The auger moves maize from hopper to discs, at least 0.25 kg a minute at 50 turns, and drives the turning disc. Positions in mm from the hopper's axis, X toward the crank:

- Bearings: 18 bore, X 31 to 46; 12 bore, X −93.5 to −108.5.
- Barrel: 42 bore, X −58 to 22; then the fixed disc's 43 eye, to −66.
- Turning disc: 26 seat at −70, socket 20 with 16.5 across flats, back at −78.5. Behind it a 1.8 disc spring, an M16 × 1.5 castle nut, and a 4 mm split pin at −89.5.
- Crank: hub from 71, socket 16 with 12 across flats. Its M6 screw seats at 86.5 and reaches in to 73.5.
- Thrust: a 9 mm ball centred at −105.5.

It slides 0.5 outward and 2 toward the crank. Clockwise cranking, seen from the crank, feeds away from it. Jam: 30 N·m; thrust 1,500 N. Food, wet washing; 50,000 a year.

Shaft and flight are one sand casting in ductile iron, turned, milled and tinned. Grey iron would be risky at the crank's flats: 30 N·m there gives about 70 MPa of shear, taking the section as an ellipse 15.9 × 11.9 mm, and jams come as shocks.

The flight is left-hand, to feed away from the crank. It is 41 mm across, with a 22 mm lead on a 19 mm root, and leaves about 14 cm³ a turn. At 60% full, 50 turns move about 0.3 kg. The flight narrows from about 16.5 mm at the root to a crest of about 4 mm, and the lead pauses at the parting plane, so that it leaves the sand.

The journals are 17.8 and 11.8 mm; the 0.2 mm of play leaves room for tin. A 23 mm collar keeps kernels from the rear bearing and stops 3 mm short of it, which allows the 2 mm of travel and 1 mm for wear. The shaft ends 1.5 mm short of the crank screw's seat, so the screw clamps the hub. The ball is pressed into an 8.97 mm pocket.

CAD program (CadQuery, mm):

```python
"""Auger."""

import cadquery as cq
from math import pi, radians, sin, tan

CHAMFER = 0.8
STOCK = 1.5
WALL = 4
BARREL_D = 50
SEAT = -58
BORE_D = BARREL_D - 2 * WALL
THRUST_FACE = 31
FIXED_T = 8
HUB_T = 10.5
HUB_SEAT = 2
HUB_SEAT_D = 26
GAP, GAP_MAX = 2, 2.5  # set coarse, for the first pass; the screw closes it until the discs meet
RESERVE = 1  # further travel of the auger, for tolerances and wear
FIXED_FACE = SEAT - FIXED_T
TURNING_FACE = FIXED_FACE - GAP
BAR_PAD = -35.5
NOSE_D = 12
CRANK_X = 71
CRANK_T = 17
SHAFT_D, PLAY = 18, 0.2  # the play leaves room for the tin
CRANK_DRIVE, DISC_DRIVE = dict(d=16, flats=12, play=0.12), dict(d=20, flats=16.5, play=0.3)  # sockets with two flats, broached and cast
ROOT_D, FLIGHT_D, LEAD, HALF_TURNS, FLIGHT_START, CREST, FLIGHT_ROOT = 19, BORE_D - 1, 22, 7, -61, 3, 17.5
SHOULDER, SHOULDER_D, SHOULDER_T = THRUST_FACE - GAP - RESERVE, 23, 3  # keeps kernels from the bearing
DISC_SHOULDER, HUB_BACK = TURNING_FACE - HUB_SEAT, TURNING_FACE - HUB_T  # the nut clamps the turning disc between these
DRIVE_END = HUB_BACK + 0.7
SHAFT_END = CRANK_X + CRANK_T - 3  # short of the crank screw's collar, so that this clamps the hub
END_THREAD, END_HOLE = 14, 18
DISC_NUT = dict(d=16, pitch=1.5)
NUT_HEX_H = 7
CROWN_SLOT = 4.5
WASHER_T = 1.8
NUT_X = HUB_BACK - WASHER_T
COTTER_D = 4
COTTER_X = NUT_X - NUT_HEX_H - CROWN_SLOT / 2
BALL_D, BALL_X = 9, -105.5  # thrust bearing between the shaft and the fineness screw
POCKET_D, POCKET_L, POCKET_DRILL, POCKET_POINT = 8.97, 4, 8.8, 118  # the ball is pressed past its equator into the nose, down on the drill's cone
POCKET_TIP, POCKET_CONE = BALL_X + BALL_D / 2 / sin(radians(POCKET_POINT / 2)), POCKET_DRILL / 2 / tan(radians(POCKET_POINT / 2))
NOSE_SHOULDER, NOSE_END = SEAT + BAR_PAD + GAP_MAX - GAP, BALL_X - POCKET_L / 2
CRANK_SCREW = dict(d=6, pitch=1, wire=5.4, thread=12, shank=13, flare=30, radius=8)


def rod(d, start, end):
    """A cylinder along X."""
    return cq.Workplane("YZ", origin=(start, 0, 0)).circle(d / 2).extrude(end - start)


def drive(sizes, start, end):
    """A round with two flats: the shaft that goes in the socket."""
    less = sizes["play"]
    section = cq.Sketch().circle((sizes["d"] - less) / 2).rect(2 * sizes["d"], sizes["flats"] - less, mode="i")
    return cq.Workplane("YZ", origin=(start, 0, 0)).placeSketch(section).extrude(end - start)


def flight():
    """The left-hand flight as cast, in half turns. Its lead pauses at the parting plane XY, so that it leaves the sand."""
    sections = []
    for angle in range(0, 181, 15):
        x = FLIGHT_START + LEAD * (angle / 360 - sin(radians(2 * angle)) / (4 * pi))
        front, back = (
            cq.Edge.makeTangentArc(
                cq.Vector(x + side * CREST / 2, FLIGHT_D / 2 + STOCK, 0),
                cq.Vector(side * 0.25, -1, 0),
                cq.Vector(x + side * FLIGHT_ROOT / 2, ROOT_D / 2 - 0.5, 0),
            )
            for side in (-1, 1)
        )
        foot = cq.Edge.makeLine(front.endPoint(), back.endPoint())
        crest = cq.Edge.makeLine(back.startPoint(), front.startPoint())
        section = cq.Wire.assembleEdges([front, foot, back, crest])
        sections.append(section.moved(cq.Location((0, 0, 0), (1, 0, 0), -angle)))
    half = cq.Solid.makeLoft(sections)
    return cq.Workplane().newObject(
        [half.moved(cq.Location((k * LEAD / 2, 0, 0), (1, 0, 0), 180 * k)) for k in range(HALF_TURNS)]
    )


nose, thread, journal, root, collar = (NOSE_D - PLAY) / 2, DISC_NUT["d"] / 2, (SHAFT_D - PLAY) / 2, ROOT_D / 2, HUB_SEAT_D / 2

# the ball's pocket, nose, thread, the disc's shoulder, root, rear shoulder and journal
auger = (
    cq.Workplane("XY")
    .polyline([
        (NOSE_END, POCKET_DRILL / 2), (NOSE_END, nose - CHAMFER), (NOSE_END + CHAMFER, nose), (NOSE_SHOULDER, nose), (NOSE_SHOULDER, thread - CHAMFER),
        (NOSE_SHOULDER + CHAMFER, thread), (DISC_SHOULDER, thread), (DISC_SHOULDER, collar), (DISC_SHOULDER + SHOULDER_T, collar),
        (DISC_SHOULDER + SHOULDER_T + collar - root, root), (SHOULDER - SHOULDER_T - 2, root), (SHOULDER - SHOULDER_T, SHOULDER_D / 2), (SHOULDER, SHOULDER_D / 2),
        (SHOULDER, journal), (CRANK_X, journal), (CRANK_X, 0), (POCKET_TIP, 0), (POCKET_TIP - POCKET_CONE, POCKET_DRILL / 2),
    ])
    .close()
    .revolve(360, (0, 0, 0), (1, 0, 0))
    .cut(rod(POCKET_D, NOSE_END, NOSE_END + POCKET_L))
    .union(drive(DISC_DRIVE, DRIVE_END, DISC_SHOULDER))
    .union(drive(CRANK_DRIVE, CRANK_X, SHAFT_END))
)
auger = auger.faces(">X").edges("%CIRCLE").chamfer(CHAMFER)
auger = auger.union(flight()).intersect(rod(FLIGHT_D, NOSE_END - 1, SHAFT_END + 1))
auger = (
    auger
    .cut(cq.Workplane("XY", origin=(COTTER_X, 0, 0)).circle(COTTER_D / 2).extrude(DISC_NUT["d"], both=True))
    .cut(rod(CRANK_SCREW["d"], SHAFT_END - END_THREAD, SHAFT_END))
    .cut(rod(CRANK_SCREW["d"] - CRANK_SCREW["pitch"], SHAFT_END - END_HOLE, SHAFT_END))
)

result = auger
```
